- The coloured sign face above a simulator's middle screen, to be seen lit from across an arcade.
- It lies on the front of a flat acrylic diffuser, 3 thick, which an LED bar lights from behind.
- Datum: the middle of the diffuser's lower edge. The diffuser is 588 wide there, 418 wide at its top and 122 high.
- A lit margin of the diffuser must stay visible all round.
- The LED bar, 330 long, lies behind the diffuser, 61 up.
- The whole sign moves with the cockpit at up to 3.5 m/s². No other load.
- Indoors, wiped clean daily; 100 a year.

Light must pass through it in colour, so I take blue acrylic, 3 mm thick. A flat shape at 100 a year is laser cut, which needs no tool and leaves a clean edge in view.

The outline has six corners. It starts 464 mm wide at 16 mm up, widens to 496 mm at 38 mm, and narrows to 398 mm at 112 mm. Its sides roughly follow the diffuser's slope. The margin is 10 mm at the top, 16 mm at the bottom and about 20 mm at the widest place, so a bright rim frames the blue.

The panel weighs about 0.16 kg: 43,600 mm² × 3 mm × 1.19 g/cm³. At 3.5 m/s² the bond carries a few newtons over its whole back. Glue therefore holds it, and no screw heads or holes throw shadows on the lit face.

CAD program (build123d, mm):

```python
"""Header panel; x across, y up, its back at z = 0. The middle of the diffuser's lower edge is at x = 0, y = HEADER_Z (569)."""

import math
from build123d import *

SCREEN_H = 458
SCREEN_Z = 339
HEADER_HALF = (294, 209)
HEADER_H = 122


def tan(degrees):
    return math.tan(math.radians(degrees))


def both_sides(half):
    """An outline from its right half."""
    return [*half, *((-x, y) for x, y in reversed(half) if x)]


def slab(outline, thickness, plane=Plane.XY, mode=Mode.ADD):
    """Extrudes an outline from a plane, in the part that is being built."""
    face = Face(Wire.make_polygon([plane.from_local_coords(p) for p in outline]))
    extrude(face, amount=thickness, dir=plane.z_dir, mode=mode)


def drilled(points, d, depth=None, plane=Plane.XY, tip=False):
    """Holes down from a plane, in the part that is being built; without a depth they go 40 either way."""
    deep, start = (depth, 0) if depth else (40, 40)
    section = [(0, 0, start), (d / 2, 0, start), (d / 2, 0, -deep), (0, 0, -deep - tip * d / 2 / tan(59))]
    drill = Solid.revolve(Face(Wire.make_polygon(section)), 360, Axis.Z)
    add([drill.moved(plane.location * Pos(*p)) for p in points], mode=Mode.SUBTRACT)


def flat_piece(outline, t, *holes):
    """A plate from z = 0 up, with holes as (points, diameter)."""
    with BuildPart() as plate:
        slab(outline, t)
        for points, d in holes:
            drilled(points, d)
    return plate.part


HEADER_Z = SCREEN_Z + SCREEN_H / 2 + 1

result = flat_piece(both_sides([(HEADER_HALF[0] - 62, HEADER_Z + 16), (HEADER_HALF[0] - 46, HEADER_Z + 38), (HEADER_HALF[1] - 10, HEADER_Z + HEADER_H - 10)]), 3)
```
